Between two belt stages of a robot's roll axis, this pulley takes an HTD 5M belt, 9 wide, from an 18-tooth motor pulley at 3.33 to 1 and passes up to 4.9 N m to its shaft. Heights start at the top of the pinion that is part of that shaft: the seat above it is 14.04 across with a 5 mm key from 1 to 11, the belt runs from 3 to 12, and a fixed plate lies at 14.5 with four screw heads on a 38 circle reaching down to 12.3. The pinion is 27.5 across, and its own belt, 31 across the back, needs a guide at its upper edge. It reverses constantly and should be light; 3,000 a year.

The ratio makes 60 teeth, 94.4 mm over the tips. Anything that size wants to be light, so it is 7075 aluminium with six 20 mm windows in the web.

The toothed rim is 11 mm wide, from 2 to 13 mm up. That would run into the screw heads at 12.3, so the top is recessed by 2 mm over 80 mm diameter and clears them by 1.3. Below, a boss 34 mm across reaches down to the pinion and serves as its belt's upper flange, 1.5 mm above the belt's back.

The bore is 14.00 mm on a 14.04 seat. Warmed to 150 °C it grows by 130 × 23.6 × 10⁻⁶ × 14 = 0.043 mm, only 0.003 more than the 0.04 it has to clear. The tolerances of bore and seat can use that up, and it cools as soon as it touches the shaft, so it can't be counted on to drop on: an arbor press pushes it home while it is hot. The tight fit removes the play that constant reversing would hammer out in a key alone; the keyway stays as a second hold. It is turned, milled, broached and anodised, with the bore plugged: a layer of 0.01 mm grows half outward, and would leave the bore 0.01 mm smaller.

CAD program (CadQuery, mm):

```python
"""Idler pulley. Shrunk and keyed on the idler shaft. Its boss is the upper flange of the pinion's belt, and its recess clears the screw heads under the fixed plate. z = 0 is the toothed rim's lower face, 2 above the top of the pinion."""

import math
import cadquery as cq

LEAD_IN = 0.5
KEY_HUB = {3: 1.4, 4: 1.8, 5: 2.3, 6: 2.8}
BELT_PITCH = 5
PITCH_LINE = 0.57
GROOVE_DEPTH = 2.2
GROOVE_R = 1.6
TOOTH_R = 0.45
FLANK_ANGLE = 6
BELT_PLAY = 1
MODULE = BELT_PITCH / math.pi
FIRST_TEETH = (18, 60)
NARROW_BELT, WIDE_BELT = 9, 15
FIRST_Z = 273
SECOND_Z = 254
NARROW_PULLEY, WIDE_PULLEY = NARROW_BELT + 2 * BELT_PLAY, WIDE_BELT + 2 * BELT_PLAY
END_WASHER_D = 34
IDLER_BORE = 14
IDLER_KEY = 5
IDLER_WINDOW_D = 20
IDLER_WINDOW_PCD = 56
IDLER_RECESS = (80, 2)


def tip_r(teeth):
    return MODULE * teeth / 2 - PITCH_LINE


def turned(profile):
    """Revolves a list of (radius, z) about the Z axis."""
    return cq.Workplane("XZ").polyline(profile).close().revolve(360, (0, 0, 0), (0, 1, 0))


def keyway(bore, key, z0, z1):
    """A hub's keyway to DIN 6885, on the +X side."""
    return cq.Workplane("XY", origin=(0, 0, z0)).box(bore / 2 + KEY_HUB[key], key, z1 - z0, centered=(False, True, False))


def groove_side(teeth):
    """The middle of a groove's round floor, and four points up its side: the flank's foot and head, and the middle and end of the tooth's round. The groove opens toward +X."""
    middle, a, reach = tip_r(teeth) - GROOVE_DEPTH + GROOVE_R, math.radians(FLANK_ANGLE), tip_r(teeth) - TOOTH_R + 0.01
    along, across = cq.Vector(math.cos(a), math.sin(a)), cq.Vector(-math.sin(a), math.cos(a))
    foot = cq.Vector(middle, 0) + across * GROOVE_R
    beside = foot + across * TOOTH_R
    centre = beside + along * (math.sqrt(reach ** 2 - beside.dot(across) ** 2) - beside.dot(along))
    out = centre.normalized()
    return middle, foot, *(centre + way.normalized() * TOOTH_R for way in (across * -1, out - across, out))


def grooves(teeth, z0, z1):
    """HTD 5M grooves with rounded tooth tips; a tooth stands on +X, over the keyway."""
    middle, *side = groove_side(teeth)
    left, right = ([(p.x, s * p.y) for p in (*side, side[-1] + cq.Vector(1, 0))] for s in (1, -1))
    groove = (
        cq.Workplane("XY", origin=(0, 0, z0))
        .moveTo(*right[0])
        .threePointArc((middle - GROOVE_R, 0), left[0])
        .lineTo(*left[1])
        .threePointArc(left[2], left[3])
        .lineTo(*left[4])
        .lineTo(*right[4])
        .lineTo(*right[3])
        .threePointArc(right[2], right[1])
        .close()
        .extrude(z1 - z0)
        .val()
    )
    return cq.Workplane("XY").polarArray(0, 180 / teeth, 360, teeth).eachpoint(lambda loc: groove.moved(loc))


r, bore, boss, low = tip_r(FIRST_TEETH[1]), IDLER_BORE / 2, END_WASHER_D / 2, SECOND_Z + WIDE_PULLEY - FIRST_Z
recess, web = IDLER_RECESS[0] / 2, NARROW_PULLEY - IDLER_RECESS[1]

windows = (
    cq.Workplane("XY")
    .polarArray(IDLER_WINDOW_PCD / 2, 30, 360, 6)
    .circle(IDLER_WINDOW_D / 2)
    .extrude(NARROW_PULLEY)
)

pulley = (
    turned([(bore, low + LEAD_IN), (bore + LEAD_IN, low), (boss - 1.5, low), (boss, low + 0.4), (boss, 0), (r, 0), (r, NARROW_PULLEY), (recess, NARROW_PULLEY), (recess, web), (bore, web)])
    .cut(windows)
    .cut(keyway(IDLER_BORE, IDLER_KEY, low, NARROW_PULLEY))
    .cut(grooves(FIRST_TEETH[1], 0, NARROW_PULLEY))
)

result = pulley
```
